- A robot's base axis turns a full circle. At either end its dog pushes this piece along a channel until a crush tube stops it.
- Heights are from the channel's floor, in mm.
- Channel: 46.5 wide, 42.5 high. Its roof is 9.5 thick, with a slot 22 wide along the middle. It can be made as long as this piece asks.
- Dog: its lower edge passes at 57 and its top at 117, under 2 mm of rubber.
- Crush tubes: 30.06 outside, one at each end, entering 4 deep, axis 21 above the floor and central. Each folds at 90 kN.
- Friction brings the dog's push to about 100 kN.
- Hot scale and spray; it may lie still for months and must then slide.
- 1,000 a year.

The dog pushes well above the tubes, so the piece must resist bending in its tooth and tipping in its channel. It is milled from quenched and tempered 42CrMo4 bar.

The tooth is 20 mm wide, which leaves 1 mm each side in the slot, and 40 mm long. It rises to 78 mm, so 21 mm of it meets the dog. At the middle of that contact the lever to the root is 25.5 mm: 100,000 × 25.5 / (20 × 40² / 6) = 478 MPa. Mild steel would yield.

The block is 46 × 42 mm and 120 mm long. The push acts 46.5 mm above the tubes, so the heel lifts with about 100 × 46.5 / 120 = 39 kN. A block half as long would double that. Play of 0.5 mm lets it slide. A 30 mm seat, 4 mm deep, in each end grips its tube by 0.06 mm.

The model, in FreeCAD:

```python
"""Stop slider. The channel's floor is z = 222; the channel runs along y, with its middle at x = -330."""

import FreeCAD as App
import Part
from FreeCAD import Vector

LEAD_IN = 0.5
BASE_BACK_TOP = 222
SLIDER_X = -330
SLIDER_BLOCK = (46, 120, 42)
SLIDER_TOOTH = (20, 40)
SLIDER_TOP = 300
CRUSH_D = 30
CRUSH_SEAT = 4
CRUSH_AXIS = (SLIDER_X, BASE_BACK_TOP + SLIDER_BLOCK[2] / 2)
SLIDER_BACK = BASE_BACK_TOP + SLIDER_BLOCK[2]


def slider_prism(width, length, start, end):
    box = Part.makeBox(width, length, end - start, Vector(SLIDER_X - width / 2, -length / 2, start))
    upright = [e for e in box.Edges if e.BoundBox.ZLength > (end - start) / 2]
    return box.makeFillet(2, upright)


def crush_seat(slider, sign):
    x, z = CRUSH_AXIS
    r, mouth = CRUSH_D / 2, sign * SLIDER_BLOCK[1] / 2
    inward = Vector(0, -sign, 0)
    lead_in = Part.makeCone(r + LEAD_IN, r, LEAD_IN, Vector(x, mouth, z), inward)
    bore = Part.makeCylinder(r, CRUSH_SEAT - LEAD_IN, Vector(x, mouth - sign * LEAD_IN, z), inward)
    return slider.cut(lead_in).cut(bore)


block = slider_prism(SLIDER_BLOCK[0], SLIDER_BLOCK[1], BASE_BACK_TOP, SLIDER_BACK)
tooth = slider_prism(SLIDER_TOOTH[0], SLIDER_TOOTH[1], SLIDER_BACK, SLIDER_TOP)
slider = block.fuse(tooth).removeSplitter()
for sign in (-1, 1):
    slider = crush_seat(slider, sign)

result = slider
Part.show(result)
```
